This piece closes the drive end of a servomotor, carries its front bearing and bolts the motor to the machine. Sizes are in mm from the flange face, positive toward the stator; x and y are from the shaft's axis.

- Machine: seat for a 180 spigot, 4 high; four M12 bolts with 20 mm washers on a 215 circle at 45°.
- Bearing 40 × 80 × 18 at 14 to 32. Its outer ring must slide but not creep. A 240 N wave washer, a ring and a bore circlip 80 × 2.5 hold it from the front; the circlip starts at 7.5.
- Stator: joint at 46, 192 across flats, corner reliefs with walls 64 from the axis, round register 178 standing 2 proud. Four M8 screws at (85, -43) and each quarter turn end at 31. A 3 mm pin at (88.5, 30) enters by 7.
- Winding heads: radius 49 to 82.5, from 19 on.
- Loads: 2280 N across the bearing, 50 N m.
- Dust and splashes. 6000 a year.

Bearing, flange and stator joint must stay in line, and 6000 a year pays for a die. I cast it in A380 and turn the faces that locate, with about 0.5 mm of stock on them.

The hub is 90 across at its tip, so it passes inside the winding heads and leaves 5 mm of wall round the 80.02 bore. Less the 2.5 mm groove for an O-ring, the load presses that bore with 2280 / (80 × 15.5) = 1.8 MPa. A groove at 18 takes an O-ring that grips the sliding outer ring; another at 7.5 takes the circlip.

The flange is 11 thick at its rim, but its corners are solid plates of 7, since a thicker corner would cast porous where it meets the wall. Four 3 mm ribs run from the hub toward the bolts.

The register is bored 178.03 on the corner pads and screw bosses. An O-ring groove, 1.6 deep, follows the square joint. The M8 threads are 18 deep, and the screws use 15.

The model, in build123d:

```python
"""Front shield."""

import math
from functools import cache
from build123d import *

FRAME = 192
HALF = FRAME / 2
RELIEF_AT, RELIEF_R = 64, 12  # corner reliefs for the mounting bolts: their walls from the axis, their root
SHIELD_EDGE_R = 4
FRONT_L = 46
STOCK = 0.5  # on faces that are machined
DRAFT_OUT, DRAFT_IN, DRAFT_PIN, DRAFT_LOW = 0.8, 1.3, 1.3, 3  # outer walls, rooms, core pins, low features
WALL, ROOT_R, SMALL_R, LEAD_IN = 4, 1.5, 0.8, 0.5
RIB_T, RIB_H = 3, 9
FLANGE_T, FLANGE_D, FLANGE_ROOT_R = 11, 242, 2
CORNER_T, FLANGE_RIM = 7, 2  # each corner is one solid plate from the wall to a rim, and seats an ISO 7092 washer for M12 all round
SPIGOT_D, SPIGOT_H = 180, 4
MOUNT_CIRCLE, MOUNT_D, MOUNT_CORE_D = 215, 14, 9.5
FLANGE_WEB = 3  # the front shield's floor outside the spigot
DISH_D, DISH_RIM_Z, DISH_HUB_Z = 168, 4, 3
HUB_FACE_D, HUB_FACE_Z = 103, 1
REGISTER_D, REGISTER_H = 178, 2  # the round sheets at each end of the stack; their rims are ground true to its bore
REGISTER_BORE, REGISTER_DEPTH = REGISTER_D + 0.03, REGISTER_H + 0.5  # a transition fit: it keeps the shaft square to the flange
SHIELD_WALL, ROOM_CORNER_R, BOSS_BLEND_R = 5.7, 3.5, 2.8  # the room at the joint face: its inset from the 192 frame, whose draft leaves 5.1 of wall there, and its corners
PAD_R = 14  # behind each corner relief the wall swells to a pad; these and the tie screws' bosses are bored as the register
CORD_SLOT = 2.5
CORD_DEPTH = 1.6
CORD_INSET, CORD_CORNER_R = 3.3, 6  # the stack's O-rings follow the frame
TIE_AT = (85, -43)
TIE_M = 8
TIE_BOSS_R = 7
TIE_THREAD, TIE_DRILLED = 18, 22
DOWEL_AT, DOWEL_D, DOWEL_L, DOWEL_OUT, DOWEL_BOSS_R = (88.5, 30), 3, 12, 5, 3.3  # ISO 8752: it clocks the stack, and earths it by the bare edges of its punched hole
DOWEL_DRILLED = DOWEL_L - DOWEL_OUT  # the pin stands on the hole's floor
DIAGONALS = (45, 135, 225, 315)
FRONT_BEARING = (40, 80, 18)
FRONT_SEAT_D = FRONT_BEARING[1] + 0.02  # G6: this outer ring slides as the shaft grows
FRONT_CLIP = dict(t=2.5, lug=8.5, b=7, hole=3, groove=83.5, gap=10)  # DIN 472 80 x 2.5
FRONT_CLIP_SLOT = 2.65
FRONT_CLIP_AT, BEARING_LEAD_IN = 7.5, 1
SUPPORT_RING = (63, 79.8, 1)  # DIN 988
WAVE_H = 3
SUPPORT_AT = FRONT_CLIP_AT + FRONT_CLIP["t"]
WAVE_AT = SUPPORT_AT + SUPPORT_RING[2]
FRONT_BEARING_AT = WAVE_AT + WAVE_H
SEAT_RING_AT, SEAT_GROOVE_D = FRONT_BEARING_AT + 4, FRONT_BEARING[1] + 2 * CORD_DEPTH  # an O-ring seals the sliding seat and keeps the outer ring from creeping
FRONT_HUB_D, FRONT_HUB_Z, FRONT_FLOOR_Z = 90, 34, 7.5  # the floor lies behind the dish
COARSE = {3: (0.5, 2.5), 4: (0.7, 3.3), 5: (0.8, 4.2), 8: (1.25, 6.8), 12: (1.75, 10.2)}
DRILL_POINT = 140
BOTTOM = (Align.CENTER, Align.CENTER, Align.MIN)
TOP = (Align.CENTER, Align.CENTER, Align.MAX)


def polar(radius, angle):
    return radius * math.cos(math.radians(angle)), radius * math.sin(math.radians(angle))


def slope(height, angle):
    return height * math.tan(math.radians(angle))


def four(point):
    """A point, and its copies a quarter turn apart."""
    x, y = point[:2]
    return [(x, y, *point[2:]), (-y, x, *point[2:]), (-x, -y, *point[2:]), (y, -x, *point[2:])]


def all_round(corners):
    """The corners of one quadrant, repeated round the axis."""
    return [four(corner)[k] for k in range(4) for corner in corners]


TIES = four(TIE_AT)
MOUNTS = [polar(MOUNT_CIRCLE / 2, a) for a in DIAGONALS]


def outline(corners):
    """A closed figure through (x, y) or (x, y, corner radius), anticlockwise."""
    with BuildSketch() as figure:
        with BuildLine():
            Polyline([c[:2] for c in corners], close=True)
        make_face()
        for radius in {c[2] for c in corners if len(c) > 2}:
            spots = [Vector(c[:2]) for c in corners if c[2:] == (radius,)]
            fillet(figure.vertices().filter_by(lambda v: any((Vector(v) - s).length < 1e-4 for s in spots)), radius)
    return figure.sketch


def section(*corners):
    """Half a section through the axis, from (radius, z) or (radius, z, corner radius)."""
    return Plane.XZ * outline(corners)


def drafted(figure, start, end, angle, edge=0):
    """A prism that narrows by its draft from z = start to z = end, where its edge may be rounded."""
    with BuildPart() as prism:
        extrude(figure, amount=abs(end - start), taper=angle)
        if edge:
            fillet(prism.edges().group_by(Axis.Z)[-1], edge)
        if end < start:
            mirror(about=Plane.XY, mode=Mode.REPLACE)
    return Pos(0, 0, start) * prism.part


def boss(radius, floor, tip, angle=DRAFT_IN):
    """A drafted boss, given by its tip, with a fillet where it stands on the floor."""
    foot, under = radius + slope(abs(tip - floor), angle), floor - math.copysign(0.5, tip - floor)
    with BuildPart() as part:
        revolve(section((0, under), (foot + 2 * ROOT_R, under), (foot + 2 * ROOT_R, floor), (foot, floor, ROOT_R), (radius, tip), (0, tip)), Axis.Z)
    return part.part


def rib(inner, outer, floor, tip):
    """A radial rib along x, with draft and root fillets."""
    foot, under = RIB_T / 2 + slope(abs(tip - floor), DRAFT_LOW), floor - math.copysign(0.5, tip - floor)
    side = [(foot + 2 * ROOT_R, under), (foot + 2 * ROOT_R, floor), (foot, floor, ROOT_R), (RIB_T / 2, tip, 1)]
    with BuildPart() as part:
        extrude(Plane.YZ.offset(inner) * outline(side + [(-c[0], *c[1:]) for c in reversed(side)]), amount=outer - inner, dir=(1, 0, 0))
    return part.part


def core_pin(d, start, end, *edge):
    """A cored hole, d across at z = start; the edge of its floor may be rounded."""
    with BuildPart() as pin:
        revolve(section((0, start), (d / 2, start), (d / 2 - slope(abs(end - start), DRAFT_PIN), end, *edge), (0, end)), Axis.Z)
    return pin.part


def blind_hole(d, depth):
    """A drilled hole below z = 0."""
    with BuildPart() as hole:
        revolve(section((0, 0), (0, -depth - slope(d / 2, 90 - DRILL_POINT / 2)), (d / 2, -depth), (d / 2, 0)), Axis.Z)
    return hole.part


def tapped(m, thread, drilled):
    with BuildPart() as hole:
        add(blind_hole(COARSE[m][1], drilled))
        Cylinder(m / 2, thread, align=TOP)
    return hole.part


def ring(inner_d, outer_d, start, end):
    with BuildPart() as part:
        revolve(section((inner_d / 2, start), (outer_d / 2, start), (outer_d / 2, end), (inner_d / 2, end)), Axis.Z)
    return part.part


def frame(edge_r, inset=0.0):
    """The square frame with its corner reliefs, or a line that follows it further in."""
    flat, wall = HALF - inset, RELIEF_AT - inset
    return outline(all_round([(flat, wall, edge_r), (wall, wall, RELIEF_R + inset), (wall, flat, edge_r)]))


def shield_room():
    """The room for the winding head, between the bosses of the tie screws and the dowel."""
    flat, wall = HALF - SHIELD_WALL, RELIEF_AT - SHIELD_WALL
    with BuildSketch() as room:
        add(outline(all_round([(flat, wall, ROOM_CORNER_R), (wall, wall, PAD_R), (wall, flat, ROOM_CORNER_R)])))
        with Locations(*TIES):
            Circle(TIE_BOSS_R, mode=Mode.SUBTRACT)
        with Locations(DOWEL_AT):
            Circle(DOWEL_BOSS_R, mode=Mode.SUBTRACT)
        fillet(room.vertices().filter_by(lambda v: kinked(room, v)), BOSS_BLEND_R)
    return room.sketch


def kinked(figure, vertex):
    """Whether two edges of a figure meet at an angle there."""
    ways = [e.tangent_at(end) for e in figure.edges() for end in (0, 1) if (e.position_at(end) - Vector(vertex)).length < 1e-4]
    return abs(ways[0].dot(ways[1])) < 0.999


def joint_cuts():
    """What is machined at a shield's joint face, z = 0, with the stack toward +z: face, register, O-ring groove, dowel hole."""
    r, inner = REGISTER_BORE / 2, REGISTER_D / 2 - 2
    with BuildSketch() as groove:
        add(frame(CORD_CORNER_R + CORD_SLOT / 2, CORD_INSET - CORD_SLOT / 2))
        add(frame(CORD_CORNER_R - CORD_SLOT / 2, CORD_INSET + CORD_SLOT / 2), mode=Mode.SUBTRACT)
    with BuildPart() as cuts:
        revolve(section((inner, -REGISTER_DEPTH), (r, -REGISTER_DEPTH), (r, -LEAD_IN), (r + LEAD_IN, 0), (FRAME, 0), (FRAME, 2 * STOCK), (inner, 2 * STOCK)), Axis.Z)
        extrude(groove.sketch, amount=-CORD_DEPTH)
        with Locations(DOWEL_AT):
            add(blind_hole(DOWEL_D, DOWEL_DRILLED))
    return cuts.part


def flange_outline(inset):
    with BuildSketch() as figure:
        Rectangle(FRAME - 2 * inset, FRAME - 2 * inset)
        Circle(FLANGE_D / 2 - inset, mode=Mode.INTERSECT)
    return figure.sketch


def corner_recess():
    """Behind a corner of the flange: at the rim's thickness it would cast porous where it joins the wall."""
    with BuildSketch() as recess:
        add(outline([(RELIEF_AT, RELIEF_AT, RELIEF_R), (HALF, RELIEF_AT), (HALF, HALF), (RELIEF_AT, HALF)]))
        add(flange_outline(FLANGE_RIM), mode=Mode.INTERSECT)
        fillet(recess.vertices().filter_by(lambda v: kinked(recess, v)), ROOM_CORNER_R)
    return recess.sketch


@cache
def front_casting():
    joint, bore, waist, dish = FRONT_L + STOCK, FRONT_BEARING[1] / 2 - 0.3, FRONT_HUB_Z / 2, DISH_D / 2
    with BuildPart() as casting:
        with Locations((0, 0, -STOCK)):
            Cylinder(FLANGE_D / 2 + WALL, FLANGE_T + STOCK, align=BOTTOM)
        add(drafted(frame(SHIELD_EDGE_R), -STOCK, joint, DRAFT_OUT))
        fillet(casting.faces().filter_by(Plane.XY).sort_by(Axis.Z)[1].inner_wires()[0].edges(), FLANGE_ROOT_R)
        add(drafted(flange_outline(0.02), -STOCK, joint, DRAFT_OUT), mode=Mode.INTERSECT)
        with PolarLocations(0, 4):
            add(drafted(corner_recess(), FLANGE_T + FLANGE_ROOT_R, CORNER_T, DRAFT_LOW, 1), mode=Mode.SUBTRACT)
        add(drafted(shield_room(), joint, FLANGE_WEB, DRAFT_IN, ROOT_R), mode=Mode.SUBTRACT)
        revolve(section((0, 0), (dish + FRONT_FLOOR_Z, 0), (dish, FRONT_FLOOR_Z), (0, FRONT_FLOOR_Z)), Axis.Z)  # the floor behind the dish
        add(boss(FRONT_HUB_D / 2, FRONT_FLOOR_Z, FRONT_HUB_Z, DRAFT_IN))
        with PolarLocations(0, 4, DIAGONALS[0]):  # ribs from the hub toward the mounting bolts
            add(rib(FRONT_HUB_D / 2, dish, FRONT_FLOOR_Z, FRONT_FLOOR_Z + RIB_H))
            add(rib(dish, REGISTER_D / 2 + 1, FLANGE_WEB, FRONT_FLOOR_Z + RIB_H))
        # Spigot, dished face and hub
        add(boss(SPIGOT_D / 2 + STOCK, -STOCK, -SPIGOT_H - STOCK, DRAFT_LOW))
        revolve(section((0, -SPIGOT_H - STOCK), (DISH_D / 2, -SPIGOT_H - STOCK), (DISH_D / 2 - 0.7, DISH_RIM_Z, ROOT_R), (HUB_FACE_D / 2 + 1.5, DISH_HUB_Z, ROOT_R),
                        (HUB_FACE_D / 2 - STOCK / 2, HUB_FACE_Z - STOCK), (0, HUB_FACE_Z - STOCK)), Axis.Z, mode=Mode.SUBTRACT)
        add([core_pin(2 * bore, 0, waist), core_pin(2 * bore, FRONT_HUB_Z, waist)], mode=Mode.SUBTRACT)
        with Locations(*MOUNTS):
            add(core_pin(MOUNT_CORE_D, CORNER_T, -STOCK), mode=Mode.SUBTRACT)
        with Locations(*TIES):
            add(core_pin(COARSE[TIE_M][1] - 0.2, joint, DISH_RIM_Z + 2, SMALL_R), mode=Mode.SUBTRACT)
    return casting.part


seat, spigot, out = FRONT_SEAT_D / 2, SPIGOT_D / 2, -SPIGOT_H - 2 * STOCK
with BuildPart() as shield:
    add(front_casting())
    # Flange face and spigot
    revolve(section((DISH_D / 2 - 2, out), (FRAME, out), (FRAME, 0), (spigot, 0), (spigot, LEAD_IN - SPIGOT_H), (spigot - LEAD_IN, -SPIGOT_H), (DISH_D / 2 - 2, -SPIGOT_H)), Axis.Z, mode=Mode.SUBTRACT)
    # Hub face, bearing bore, and the grooves for circlip and O-ring
    revolve(section((0, 0), (HUB_FACE_D / 2 + 2, 0), (HUB_FACE_D / 2 + 2, HUB_FACE_Z), (seat + LEAD_IN, HUB_FACE_Z), (seat, HUB_FACE_Z + LEAD_IN),
                    (seat, FRONT_HUB_Z - BEARING_LEAD_IN), (seat + BEARING_LEAD_IN, FRONT_HUB_Z), (0, FRONT_HUB_Z)), Axis.Z, mode=Mode.SUBTRACT)
    add(ring(seat, FRONT_CLIP["groove"], FRONT_CLIP_AT, FRONT_CLIP_AT + FRONT_CLIP_SLOT), mode=Mode.SUBTRACT)
    add(ring(seat, SEAT_GROOVE_D, SEAT_RING_AT - CORD_SLOT / 2, SEAT_RING_AT + CORD_SLOT / 2), mode=Mode.SUBTRACT)
    with Locations((0, 0, FRONT_L)):
        add(joint_cuts(), mode=Mode.SUBTRACT)
    with Locations(*MOUNTS):
        Cylinder(MOUNT_D / 2, FLANGE_T, align=BOTTOM, mode=Mode.SUBTRACT)
    with Locations(*[(x, y, FRONT_L) for x, y in TIES]):
        add(tapped(TIE_M, TIE_THREAD, TIE_DRILLED), mode=Mode.SUBTRACT)

result = shield.part
```
